Lid of a sealed three-pole load switch, 12 kV, 75 kV impulse, filled with gas at 0.4 bar. 500 a year, indoors.

Datum: rotor axis; x right, y back from the cubicle's front, z up.
- Lower half: meets at z 40, with a gasket 235 x 645 round the mouth; ten M8 bolts at x ±130, y 135 to 759, screwed into a steel clamp frame under its flange. Two M8 lifting eyes reach that frame through the lid at x -130, y 369 and x 130, y 525. Two holes for 10 mm pegs at x 130, y 369 and x -130, y 525. The rotor's rear bush, Ø32 at y 742 to 760, lies in an open saddle, and the lid must hold it down.
- Blades 30 wide sweep a radius of 96 about the axis at y 250, 460 and 670, but their middle lines go no more than 1.2° into the 60° between the upper terminals and the earth knives. Knives must line up with them.
- Three copper terminals Ø28.6 at those y, x 0, from z 70 to 228. Busbars on top run along x and push each sideways with 1.22 kN in a fault.
- One earth terminal at x -85, y 460, up to z 97, joined inside to a copper bridge at z 72 to 80 that spans all poles. Strap and bolt on it reach z 107.
- A filling valve at the rear, x -34, z 76, and a ferrite magnet 30 x 10 x 20 beside each knife.

The lid must hold gas and insulate, so filled epoxy does both and replaces separate bushings. It is pressure-gelled round terminals, earth bridge, magnets and valve, so no insert needs a seal of its own. The mould's halves part through the sheds and draw off along x; the core draws down. Without draft, the barriers and long sheds would stick in the halves, and the room's ends, the magnets' lugs, the earth bridge's rib, the bolt holes and the rear block on the core. So each of these leans 1° along its pull, which takes a barrier from 8 mm at its middle to 5.8 at its edges, and the room's end walls from 9.5 mm above the flange to 10.4 at the top. The valve's inner end stands up to 0.4 mm out of its leaning wall, against a flat on the core. The other outer faces shrink away from the steel and stay straight.

The body is a barrel vault of radius 118 with 10 mm walls. The gas loads its curve with only 0.04 x 113 / 10 = 0.5 MPa. The flange is 19 thick to spread the bolts' load over the gasket, and two pegs set the knives in line with the blades.

Each terminal stands in a neck with three sheds, and 8 mm barriers part the poles, both to lengthen the path over the surface. The bare terminal ends stay about 129 mm from the earth bolt. The middle busbar, which crosses right over that bolt, is nearer: 228 - 107 = 121 mm, just over the 120 that is usual in air for 75 kV. A fault's 1.22 kN acts 72 mm above the lowest shed: 88 N m, or about 6 MPa if the resin took it alone. Extra resin covers the earth bridge.

CAD program (FreeCAD, mm):

```python
"""Upper housing. Two pegs set its knives in line with the blades."""

import FreeCAD as App
import Part
from FreeCAD import Vector

REAR = Vector(0, 1, 0)
UP = Vector(0, 0, 1)


def stepped(*steps, lead=(0, 0)):
    """The profile of a shaft from its steps (diameter, from, to); lead: the chamfers of its two ends."""
    (r0, z0), *middle, (r1, z1) = [(d / 2, z) for d, *ends in steps for z in ends]
    first = [(r0 - lead[0], z0), (r0, z0 + lead[0])] if lead[0] else [(r0, z0)]
    last = [(r1, z1 - lead[1]), (r1 - lead[1], z1)] if lead[1] else [(r1, z1)]
    return [(0, z0), *first, *middle, *last, (0, z1)]


POLE_PITCH, MIDDLE_POLE = 210, 460
POLES = [MIDDLE_POLE + k * POLE_PITCH for k in (-1, 0, 1)]
BETWEEN_POLES = [MIDDLE_POLE + k * POLE_PITCH / 2 for k in (-1, 1)]
TANK_R = 118
TANK_WALL = 10
TANK_Y = 124
TANK_END = 770
SPLIT = 40
LID_T = 19
DRAFT = 0.0175  # 1 degree, as a slope: along x for the mould's halves, along z for its core
RIB_T = 8  # barriers and long sheds, where the halves part
FLANGE_W = 282
FLANGE_Y = 103
FLANGE_END = 795
FLANGE_BOLTS = [(x, 135 + 156 * k) for x in (-130, 130) for k in range(5)]
LID_PEGS, LID_PEG_D, LID_PEG_L = [(130, 369), (-130, 525)], 10, 8
EYE_BOLTS = [(-x, y) for x, y in LID_PEGS]  # the switch is lifted by two, screwed into its clamp frame
SADDLE_Y = 742
SADDLE_D = 32
ROD_D = 28.575
UPPER_END = 228
CONTACT_R = 70
EARTH_X, EARTH_D, EARTH_TOP, VALVE_AT = -85, 19.05, 97, (-34, 76)
VALVE_D, VALVE_L, VALVE_PAD = 22, 21, 38
VALVE_BODY, VALVE_Y = stepped((VALVE_D, 0, 4), (VALVE_D - 3, 4, 7), (VALVE_D, 7, VALVE_L)), TANK_END - TANK_WALL
KNIFE_T = 7.94
ARC_MAGNET, ARC_MAGNET_AT, MAGNET_COVER = (30, 10, 20), (31, 20, 72), 3
EARTH_TIP, EARTH_ROOT, BRIDGE_Z, BRIDGE_R, EARTH_NECK = 32, 65, 72, 10, 18  # the blades stop 6 short of the resin
UPPER_TERMINAL = stepped((ROD_D, CONTACT_R, 150), (ROD_D - 4, 150, 160), (ROD_D, 160, UPPER_END), lead=(0, 1))
EARTH_TERMINAL = stepped((EARTH_D, EARTH_TIP, BRIDGE_Z), (EARTH_NECK - 0.1, BRIDGE_Z, 84), (EARTH_NECK - 2, 84, 89), (EARTH_NECK - 0.1, 89, EARTH_TOP))


def block(x0, x1, y0, y1, z0, z1):
    return Part.makeBox(x1 - x0, y1 - y0, z1 - z0, Vector(x0, y0, z0))


def leaning(x0, x1, y0, y1, z0, z1):
    """A block whose sides spread by the draft from its foot up, so that the core draws off it downward."""
    s = DRAFT * (z1 - z0)
    wedge = Part.makeWedge(x0, z0, -y1, -y1 - s, x0 - s, x1, z1, -y0, s - y0, x1 + s)  # it tapers along y until it is turned
    wedge.rotate(Vector(0, 0, 0), Vector(1, 0, 0), 90)
    return wedge


def prism(corners, way):
    """A flat outline, extruded."""
    return Part.Face(Part.makePolygon(corners + corners[:1])).extrude(way)


def pad(x0, x1, y0, y1, z0, z1, radius, axis=UP, make=block):
    """A block with its edges along the axis rounded."""
    box = make(x0, x1, y0, y1, z0, z1)
    corners = [e for e in box.Edges if abs(e.tangentAt(e.FirstParameter).dot(axis)) > 0.9]
    return box.makeFillet(radius, corners)


def turned(profile, at, axis=UP):
    """A profile of (radius, length along the axis), revolved about z or y."""
    points = [at + Vector(r, 0, 0) + axis * length for r, length in profile]
    half = Part.Face(Part.makePolygon(points + points[:1]))
    return half.revolve(at, axis, 360)


def thinned(plate, middle, across, along):
    """What is left of a plate between two faces that are RIB_T apart at x = 0 and close in by the draft toward its edges."""
    root, edge = RIB_T / 2, RIB_T / 2 - DRAFT * TANK_R
    half = [(-TANK_R, edge), (-1, root), (1, root), (TANK_R, edge)]
    outline = half + [(x, -v) for x, v in half[::-1]]
    return plate.common(prism([middle + Vector(x, 0, 0) + across * v for x, v in outline], along * FLANGE_END))


def barrel():
    """The housing's outside."""
    drum = Part.makeCylinder(TANK_R, TANK_END - TANK_Y, Vector(0, TANK_Y, 0), REAR)
    rims = [e for e in drum.Edges if isinstance(e.Curve, Part.Circle)]
    return drum.makeFillet(18, rims)


def make_room():
    """The room inside it. Its ends lean by the draft; just over the valve they are one wall from the outside, so no resin closes its bore."""
    radius, y0, y1 = TANK_R - TANK_WALL, TANK_Y + TANK_WALL, TANK_END - TANK_WALL
    level = VALVE_AT[1] + VALVE_D / 2 + 1
    leans = [(z, DRAFT * (level - z)) for z in (SPLIT / 2, TANK_R)]
    side = [Vector(-TANK_R, y0 - lean, z) for z, lean in leans] + [Vector(-TANK_R, y1 + lean, z) for z, lean in leans[::-1]]
    drum = turned([(0, TANK_Y), (radius, TANK_Y), (radius, TANK_END), (0, TANK_END)], Vector(0, 0, 0), REAR)
    drum = drum.common(prism(side, Vector(2 * TANK_R, 0, 0))).Solids[0]
    rims = [e for e in drum.Edges if not isinstance(e.Curve, Part.Line)]
    return drum.makeFillet(18 - TANK_WALL, rims)


def arch(half, top, radius):
    """A block across the outer poles, its two upper corners rounded."""
    box = block(-EARTH_D / 2, EARTH_D / 2, -half, half, EARTH_TIP, top)
    corners = [e for e in box.Edges if e.CenterOfMass.z > top - 0.01 and abs(e.CenterOfMass.x) < 0.01]
    return box.makeFillet(radius, corners)


def make_earth_bridge():
    """It is silver-brazed onto the earth contact; its legs are the earth knives of the outer poles."""
    outside = arch(POLE_PITCH + KNIFE_T / 2, BRIDGE_Z + KNIFE_T, BRIDGE_R + KNIFE_T)
    inside = arch(POLE_PITCH - KNIFE_T / 2, BRIDGE_Z, BRIDGE_R)
    collar = Part.makeCylinder(15, KNIFE_T, Vector(0, 0, BRIDGE_Z))
    return outside.cut(inside).fuse(collar).removeSplitter()


ARC_MAGNETS = [Vector(0, y, 0) + Vector(*ARC_MAGNET_AT) for y in POLES]


def make_arc_magnet(at):
    width, height, thickness = ARC_MAGNET
    return pad(at.x - width / 2, at.x + width / 2, at.y - height / 2, at.y + height / 2, at.z, at.z + thickness, 1)


lug_x, lug_y = (size / 2 + MAGNET_COVER for size in ARC_MAGNET[:2])
sheds = [p for z in (160, 182, 204) for p in ((27, z), (42, z + 2), (42, z + 6), (27, z + 12))]

upper_half = block(-FLANGE_W / 2, FLANGE_W / 2, FLANGE_Y, FLANGE_END, SPLIT, SPLIT + TANK_R)
housing = barrel().common(upper_half)
outside = [pad(-FLANGE_W / 2, FLANGE_W / 2, FLANGE_Y, FLANGE_END, SPLIT, SPLIT + LID_T, 12)]
for x, y in LID_PEGS:
    outside.append(turned(stepped((LID_PEG_D, -LID_PEG_L, 0), lead=(1.5, 0)), Vector(x, y, SPLIT)))
outside.append(Part.makeCylinder(VALVE_PAD / 2, VALVE_L - 5, Vector(VALVE_AT[0], VALVE_Y + 4, VALVE_AT[1]), REAR))
outside.append(pad(-48, 48, POLES[0] - 62, POLES[2] + 62, 96, 122, 30))
for z, half in ((105, 72), (119, 64)):  # long sheds
    shed = pad(-half, half, POLES[0] - half - 12, POLES[2] + half + 12, z - RIB_T, z + RIB_T, 40)
    outside.append(thinned(shed, Vector(0, 0, z), UP, REAR))
for y in POLES:
    bushing = [(0, 100), (40, 100), (40, 122), (30, 140), *sheds, (20, UPPER_END - 8), (0, UPPER_END - 8)]
    outside.append(turned(bushing, Vector(0, y, 0)))
for y in BETWEEN_POLES:  # barriers
    outside.append(thinned(pad(-62, 62, y - RIB_T, y + RIB_T, 60, 212, 60, REAR), Vector(0, y, 0), REAR, UP))
outside.append(pad(EARTH_X - 19, 0, POLES[0] - 20, POLES[2] + 20, SPLIT, BRIDGE_Z + 17, 16))  # over the earth bridge
outside.append(pad(EARTH_X - 23, 0, MIDDLE_POLE - 23, MIDDLE_POLE + 23, SPLIT, EARTH_TOP - 1, 22))
housing = housing.multiFuse(outside).removeSplitter()
housing = housing.cut(make_room())

rib = [(EARTH_X - 14, EARTH_ROOT + 1), (EARTH_X + 21, EARTH_ROOT + 1), (EARTH_X + 23, 94)]  # round the earth bridge
corners = [Vector(x, POLES[0] - 20, z) for x, z in rib]
ends = leaning(-TANK_R, 0, POLES[0] - 12, POLES[2] + 12, SPLIT, TANK_R)
inside = [prism(corners, REAR * (2 * POLE_PITCH + 40)).common(ends)]
inside.append(leaning(-10, 10, SADDLE_Y + 2, TANK_END - TANK_WALL - 1, SADDLE_D / 2, TANK_R - 8))  # holds the rear bush down
inside.append(leaning(-12, 12, SADDLE_Y + 8, TANK_END - 7, SPLIT, TANK_R - 9))  # joins it to the end wall
for at in ARC_MAGNETS:
    inside.append(pad(at.x - lug_x, at.x + lug_x, at.y - lug_y, at.y + lug_y, at.z, TANK_R - TANK_WALL, MAGNET_COVER, make=leaning))
housing = housing.multiFuse(inside).removeSplitter()

rooms = [make_arc_magnet(at) for at in ARC_MAGNETS]
rooms.append(turned(VALVE_BODY, Vector(VALVE_AT[0], VALVE_Y, VALVE_AT[1]), REAR))
for x, y in FLANGE_BOLTS + EYE_BOLTS:
    rooms.append(Part.makeCone(9 / 2 + DRAFT * LID_T, 9 / 2, LID_T, Vector(x, y, SPLIT)))
for y in POLES:
    rooms.append(turned(UPPER_TERMINAL, Vector(0, y, 0)))
rooms.append(turned(EARTH_TERMINAL, Vector(EARTH_X, MIDDLE_POLE, 0)))
rooms.append(make_earth_bridge().translated(Vector(EARTH_X, MIDDLE_POLE, 0)))
for room in rooms:
    housing = housing.cut(room)

result = housing.removeSplitter()
Part.show(result)
```
